- Closes the front of a mower's body, between the main shell and the bumper. The outer surface is given by styling.
- Datum: the floor under the drive axle. x is across, y toward the tail, z up, in mm.
- Main shell: its edge runs from x ±154 at y −590 to ±174 at y −432, then straight across, all at z 169. The opening narrows upward by 1° a side.
- Bumper: top at z 119 across the front and 139 at the corners, sliding back by 10. The step's foot runs from x ±191 at y −590 to ±121 at y −450, and its sides spread by 0.4 for each mm of height.
- Charging funnel: mouth 128 × 30, centred at z 140.
- Visor, bonded on the front: frame 97 × 31 centred at z 210, with a 2 mm lamp lead above it at z 229.5. Two 4 mm pins at x ±60, z 208 set the camera's aim.
- Chassis towers: screws from below at (±92, −520), tops at z 170.
- Top cover: bosses end at (±80, −458, 238). Its underside is at z 251.5 on the centreline at y −458.
- Sun, rain, light knocks.
- 60,000 a year.

Sunlight and a visible face call for ASA, and this free-form skin is injection moulded at 3 mm thickness. The tool opens up and down. The charging slot, sensor opening and pin holes face forward, so one front slide forms them.

The panel keeps 0.4 mm from the shell and 1 mm above the bumper, which slides back underneath it.

The visor sets where the camera looks, so it must sit in one place only. One pin enters a 4.1 mm round hole. The other enters a slot 5.5 mm long and 4.1 high, which fixes the angle and forgives scatter in the pins' distance. The sensor opening is 100 × 37.5 mm, with its spare height above the frame for the lamp's lead.

Two bosses take the screws from the chassis towers. At the top, two wells receive the cover's bosses, and the screws pass through 4.6 mm holes, so cover and panel are drawn together. Long inside corners behind the visor and under the deck are rounded.

The part in build123d (millimetres):

```python
"""Nose panel."""

import math
from functools import cache
from build123d import *

def rect(x0, x1, y0, y1):
    return [(x0, y0), (x1, y0), (x1, y1), (x0, y1)]


SIDES = (1, -1)
WALL = 3  # outer mouldings
SEAM = 0.4  # gap between outer mouldings
CORNER_R, ROOT_R = 1.5, 0.8  # long inside corners: under the deck, and behind the visor
PILOT, CLEAR, BOSS = 3.5, 4.6, 8.4  # for 4.2 thread-forming screws
FOOT_Z, NOSE_FOOT_Z, FLANK_X, FLANK_LEAN = 140, 120, 235, 4
FOOT = [(0, -559, 176), (58, -555, 177), (112, -538, 182), (160, -506, 191), (197, -472, 199), (224, -433, 207), (FLANK_X, -380, 216), (FLANK_X, -310, 229),
        (FLANK_X, -240, 242), (FLANK_X, -170, 255), (224, -92, 267), (196, -20, 277), (153, 45, 283), (104, 87, 285), (52, 106, 286), (0, 111, 286)]
SHOULDER = [(0, -520, 191), (50, -516, 192), (94, -500, 199), (130, -475, 212), (155, -446, 232), (169, -410), (174, -365), (175, -305),
            (173, -240), (169, -170), (161, -98), (151, -33), (129, 27), (91, 64), (45, 80), (0, 85)]
FLANK = (6, 9)  # the flank is flat between these stations
CREASE_R = 12
CROWN_Z, CROWN_Y, CROWN_ALONG, CROWN_ACROSS = 306, -30, 1780, 1400  # the top's highest point and its two radii
DECK = WALL + 0.2  # the shell's deck lies this far under the crown
NOSE_SEAM = [(-154, -590), (154, -590), (174, -432), (-174, -432)]
SLOT_HALF = 64
SLOT_Z = (125, 155)
WINDOW_HALF = 46
WINDOW_Z = (197, 223)
VISOR_PINS, VISOR_PIN = [(s * 60, 208) for s in SIDES], 4  # x, z; they set the aim of the front camera
NOSE_SCREWS = [(s * 80, -458, 238) for s in SIDES]
NOSE_POSTS = [(s * 92, -520, 170) for s in SIDES]
BUMPER_NOTCH = [(-450, 121), (-590, 191)]


def slope(degrees):
    return math.tan(math.radians(degrees))


def centred(x, y, width, length):
    return rect(x - width / 2, x + width / 2, y - length / 2, y + length / 2)


def outline(points, radius=0, grow=0, z=0):
    """A polygon with rounded corners, grown outward."""
    p = [Vector(x, y, z) for x, y in points]
    hand = math.copysign(1, sum(a.cross(b).Z for a, b in zip(p, p[1:] + p[:1])))
    corners = []
    for before, at, after, r in zip(p[-1:] + p, p, p[1:] + p[:1], radius if isinstance(radius, list) else [radius] * len(p)):
        a, b = (at - before).normalized(), (after - at).normalized()
        na, nb = (Vector(v.Y, -v.X) * hand for v in (a, b))
        at, turn = at + (na + nb) * (grow / (1 + a.dot(b))), math.atan2(a.cross(b).Z, a.dot(b)) * hand
        r = r and max(r + math.copysign(1, turn) * grow, 0.4)
        leg = r * math.tan(abs(turn) / 2)
        corners.append((at - a * leg, at + (b - a).normalized() * r * (1 / math.cos(turn / 2) - 1), at + b * leg, r))
    edges = []
    for (start, middle, end, r), following in zip(corners, corners[1:] + corners[:1]):
        edges += ([Edge.make_three_point_arc(start, middle, end)] if r else []) + [Edge.make_line(end, following[0])]
    return Wire(edges)


def prism(points, radius, z0, z1, draft=0, grow=0, plane=Plane.XY):
    """The outline at z0, narrowing by the draft toward z1."""
    return Solid.make_loft([plane * outline(points, radius, g, z) for z, g in ((z0, grow), (z1, grow - abs(z1 - z0) * slope(draft)))], ruled=True)


def box(x0, x1, y0, y1, z0, z1):
    return Solid.make_box(abs(x1 - x0), abs(y1 - y0), abs(z1 - z0), Plane((min(x0, x1), min(y0, y1), min(z0, z1))))


def post(d, z0, z1, x=0, y=0, draft=0, plane=Plane.XY):
    """A round boss or hole, d across at z0, narrowing by the draft toward z1."""
    base = Plane(plane.from_local_coords((x, y, z0)), x_dir=plane.x_dir, z_dir=plane.z_dir * (1 if z1 > z0 else -1))
    return Solid.make_cone(d / 2, d / 2 - abs(z1 - z0) * slope(draft), abs(z1 - z0), base) if draft else Solid.make_cylinder(d / 2, abs(z1 - z0), base)


def pilot(z0, z1, x, y, plane=Plane.XY, d=PILOT):
    """The cored hole of a thread-forming screw that enters at z0."""
    return post(d, z0, z1, x, y, 0.6, plane)


def dome(top, x, y, across, along, xs, ys, floor=50):
    """All that lies under a crowned face with its highest point at x, y, top and these two radii."""
    us = [(xs[0], (xs[0] - x) ** 2), (sum(xs) / 2, (xs[0] - x) * (xs[1] - x)), (xs[1], (xs[1] - x) ** 2)]
    vs = [(ys[0], (ys[0] - y) ** 2), (sum(ys) / 2, (ys[0] - y) * (ys[1] - y)), (ys[1], (ys[1] - y) ** 2)]
    face = Face.make_bezier_surface([[(u, v, top - uu / (2 * across) - vv / (2 * along)) for v, vv in vs] for u, uu in us])
    return Solid.extrude(face, (0, 0, floor - top - 150))


@cache
def crown(drop):
    return dome(CROWN_Z - drop, 0, CROWN_Y, CROWN_ACROSS, CROWN_ALONG, (-290, 290), (-610, 150))


def crown_height(x, y):
    return CROWN_Z - x ** 2 / (2 * CROWN_ACROSS) - (y - CROWN_Y) ** 2 / (2 * CROWN_ALONG)


def drawn_in(stations, insets, heights, flat=False):
    """Half a plan, each station moved inward and set to its height."""
    plan = [Vector(p[0], p[1]) for p in stations]
    around = [Vector(-plan[1].X, plan[1].Y), *plan, Vector(-plan[-2].X, plan[-2].Y)]
    ways = [Vector(0, 1) if flat and FLANK[0] <= k <= FLANK[1] else (b - a).normalized() for k, (a, b) in enumerate(zip(around, around[2:]))]
    return [p + Vector(-w.Y * d, w.X * d, z) for p, w, d, z in zip(plan, ways, insets, heights)]


def ring(half):
    """The closed curve through half a plan and its mirror image: nose, flank and tail."""
    edges, (a, b) = [], FLANK
    for s in SIDES:
        p = [Vector(s * v.X, v.Y, v.Z) for v in half]
        front, rear = p[a + 1] - p[a], p[b] - p[b - 1]
        runs = [(p[:a + 1], Vector(p[1].X, 0, 0), front * 0.8), (p[a:b + 1], front, rear)]
        runs += [(p[b:], rear * ((p[b + 1] - p[b]).length / rear.length), Vector(-p[-2].X, 0, 0))] if p[b + 1:] else []
        edges += [Edge.make_spline(run, [t0, t1], parameters=list(range(len(run))), scale=False) for run, t0, t1 in runs]
    return Wire(edges + ([Edge.make_line(p[-1], half[-1])] if half[-1].X > 1 else []))


def level(stations, inset, z, flat=False):
    return ring(drawn_in(stations, [inset] * len(stations), [z] * len(stations), flat))


def flank_x(z):
    return FLANK_X - (z - FOOT_Z) * slope(FLANK_LEAN)


def blended(rings, radius):
    """A loft through the rings, rounded along the second one but for its straight end."""
    body = Solid.make_loft(rings, ruled=True)
    curves = [edge for edge in rings[1].edges() if edge.geom_type != GeomType.LINE]
    return body.fillet(radius, [body.edges().sort_by(lambda edge: (edge @ 0.5 - curve @ 0.5).length)[0] for curve in curves])


@cache
def skin(inset, riser=1.5):
    """The body under the top cover as one solid: upright flank, shoulder, riser and crowned deck."""
    crease = [z - 0.7 * inset for _, _, z in FOOT]
    shoulder = [(p[2] if p[2:] else crown_height(*p) - DECK - 2) - 0.7 * inset for p in SHOULDER]
    rings = [level(FOOT, inset + FLANK_X - flank_x(100), 100, True),
             ring(drawn_in(FOOT, [inset + FLANK_X - flank_x(z) for z in crease], crease, True)),
             ring(drawn_in(SHOULDER, [inset] * len(SHOULDER), shoulder)),
             ring(drawn_in(SHOULDER, [inset + (330 - z) * slope(riser) for z in shoulder], [330] * len(SHOULDER)))]
    return blended(rings, CREASE_R - inset).intersect(crown(DECK + inset))[0]


def cut(*tools):
    add(list(tools), mode=Mode.SUBTRACT)


def keep(tool):
    add(tool, mode=Mode.INTERSECT)


def corners(shape, inside=True):
    """A shape's sharp inside corners, or its outside ones."""
    sides = {}
    for face in shape.faces():
        for edge in face.edges():
            sides.setdefault(edge, []).append((face.normal_at(edge @ 0.5), edge % 0.5))
    turns = {edge: pair[0][0].cross(pair[1][0]).dot(pair[0][1]) for edge, pair in sides.items() if len(pair) == 2}
    return ShapeList(edge for edge, turn in turns.items() if (-turn if inside else turn) > 0.5)


FRONT = Plane((0, 0, 0), x_dir=(1, 0, 0), z_dir=(0, -1, 0))  # x across, y up, z forward


def cups(screws, inset):
    """Wells in the deck that take the bosses of the top cover."""
    return [post(BOSS + 1.4 + 2 * inset, z - inset, 320, x, y, -1) for x, y, z in screws]


def nose_zone(grow):
    return prism(NOSE_SEAM, 0, 100, 320, 1, grow + 1)


def notch(grow, floor):
    """The step in the bumper that the nose panel reaches down into, with a blend at each foot."""
    section = lambda half: [(s * (half + grow + (z - NOSE_FOOT_Z) * 0.4), z) for s, z in ((-1, floor), (1, floor), (1, 150), (-1, 150))]
    return Solid.make_loft([FRONT * outline(section(half), [8, 8, 0, 0], 0, -y) for y, half in BUMPER_NOTCH], ruled=True)


def under_nose(lift=0):
    return box(-260, 260, -640, -380, 60, FOOT_Z + lift).cut(notch(-1 - lift, NOSE_FOOT_Z + lift))


@cache
def nose_form(inset):
    return skin(inset).cut(*cups(NOSE_SCREWS, inset))


def nose_openings():
    return [prism(rect(-SLOT_HALF, SLOT_HALF, *SLOT_Z), 9, 545, 570, -1, plane=FRONT),
            prism(rect(-WINDOW_HALF - 4, WINDOW_HALF + 4, WINDOW_Z[0] - 3.5, WINDOW_Z[1] + 8), 2, 508, 530, -1, plane=FRONT),
            post(VISOR_PIN + 0.1, 507, 530, *VISOR_PINS[0], -1, FRONT),
            prism(centred(*VISOR_PINS[1], VISOR_PIN + 1.5, VISOR_PIN + 0.1), 2, 507, 530, -1, plane=FRONT)]


with BuildPart() as nose:
    add(nose_form(0))
    keep(nose_zone(-SEAM / 2))
    cut(nose_form(WALL).cut(*(post(BOSS, z, 215, x, y, -0.6) for x, y, z in NOSE_POSTS)))
    cut(under_nose())
    for radius in (CORNER_R, ROOT_R):  # the riser's corners: under the deck, then behind the visor
        fillet(corners(nose.part).filter_by(lambda edge: edge.length > 100).sort_by(Axis.Z)[-2:], radius)
    cut(*nose_openings())
    cut(*(post(CLEAR, z - 4, z + 1, x, y) for x, y, z in NOSE_SCREWS), *(pilot(z, z + 24, x, y).intersect(skin(2.2))[0] for x, y, z in NOSE_POSTS))

result = nose.part
```
